Between the motor and the main brush of a robot vacuum sits one intermediate gear, and together the two steps must reduce 7.3:1. It turns on a fixed 2 mm steel pin, with thrust faces at z 2.2 and z 10.5 above the gearbox's base plane. The motor's acetal pinion, module 0.6 with 12 teeth and a profile shift of +0.35, lies 17.1 mm away between z 6.4 and 10.4. The acetal output wheel, module 0.8 with 33 teeth and a shift of −0.35, lies 20 mm away between z 2.4 and 6.4. Above z 7.6 a fixed collar 8.2 mm across stands round the output axis. The output turns at 1,200 rpm and takes 0.2 N m in a jam. Make 50,000 a year.

The centre distances settle the teeth: 2 × 17.1 / 0.6 − 12 = 45 on the large ring and 2 × 20 / 0.8 − 33 = 17 on the small one. That gives 45/12 × 33/17 = 7.3. Both partners are acetal, so this gear is nylon, because unlike plastics wear each other less.

The large ring lies at z 6.8 to 10.3, above the output wheel. Its tip radius of 13.9 mm leaves 2 mm to the collar. The small ring runs down to z 2.4. The length of 7.9 mm leaves 0.4 mm of end play between the thrust faces.

A solid small ring would be a thick lump that shrinks unevenly and spoils the teeth. A ring-shaped hollow from below, 4.8 to 8.6 mm across, leaves walls of 1.3 to 2.5 mm round it. Outside the hollow the large ring stays a solid disc 3.5 mm thick. It cools last and shrinks most, so the mould needs a separate shrinkage allowance for each ring of teeth. In a jam the small teeth carry 200 / 13.2 = 15 N, about 16 MPa at the root.

CAD program (CadQuery, mm):

```python
"""Brush idler."""

import math
import cadquery as cq

PIN_D = 2
BRUSH_STAGES = [(0.8, 33, 17), (0.6, 45, 12)]


def polar(r, angle, at=(0, 0)):
    return at[0] + r * math.cos(math.radians(angle)), at[1] + r * math.sin(math.radians(angle))


SHIFT, BACKLASH, PRESSURE_ANGLE = 0.35, 0.08, 20  # backlash in modules, off each gear


def teeth(module, count, shift, start, end):
    """An involute spur gear with one tooth on +x."""
    pressure, pitch_r = math.radians(PRESSURE_ANGLE), module * count / 2
    base_r, root_r, tip_r = pitch_r * math.cos(pressure), pitch_r + module * (shift - 1.25), pitch_r + module * (shift + 1)
    mid_r = (base_r + tip_r) / 2
    involute = lambda a: math.tan(a) - a
    at_base = (math.pi / 2 + 2 * shift * math.tan(pressure) - BACKLASH) / count + involute(pressure)
    half = lambda r: math.degrees(at_base - involute(math.acos(min(base_r / r, 1))))
    flank_at = lambda r, s, k: polar(r, 360 * k / count + s * half(r))

    outline = cq.Workplane("XY", origin=(0, 0, start)).moveTo(*flank_at(root_r, -1, 0))
    for k in range(count):
        outline = (
            outline.lineTo(*flank_at(base_r, -1, k))
            .threePointArc(flank_at(mid_r, -1, k), flank_at(tip_r, -1, k))
            .lineTo(*flank_at(tip_r, 1, k))
            .threePointArc(flank_at(mid_r, 1, k), flank_at(base_r, 1, k))
            .lineTo(*flank_at(root_r, 1, k))
            .lineTo(*flank_at(root_r, -1, k + 1))
        )
    return outline.close().extrude(end - start)


def wheel_teeth(stage, start, end):
    return teeth(stage[0], stage[1], -SHIFT, start, end)


def pinion_teeth(stage, start, end):
    return teeth(stage[0], stage[2], SHIFT, start, end)


def idler(wheel_stage, wheel_z, pinion_stage, pinion_z):
    return (
        wheel_teeth(wheel_stage, *wheel_z)
        .union(pinion_teeth(pinion_stage, *pinion_z))
        .cut(cq.Workplane("XY").circle((PIN_D + 0.12) / 2).extrude(20))
    )


BRUSH_LOW = (2.4, 6.4)
BRUSH_HIGH = (6.8, 10.3)


def ring_groove(outer_d, inner_d, start, end, lean):
    """A ring-shaped pocket whose two walls lean towards each other on the way up."""
    inset = (end - start) * math.tan(math.radians(lean))
    return (
        cq.Workplane("XZ")
        .polyline([
            (inner_d / 2, start),
            (outer_d / 2, start),
            (outer_d / 2 - inset, end),
            (inner_d / 2 + inset, end),
        ])
        .close()
        .revolve(360, (0, 0), (0, 1))
    )


def make_brush_idler():
    body = idler(BRUSH_STAGES[1], BRUSH_HIGH, BRUSH_STAGES[0], (BRUSH_LOW[0], BRUSH_HIGH[0]))
    return body.cut(ring_groove(8.6, 4.8, BRUSH_LOW[0], BRUSH_HIGH[0] + 1, 1))


result = make_brush_idler()
```
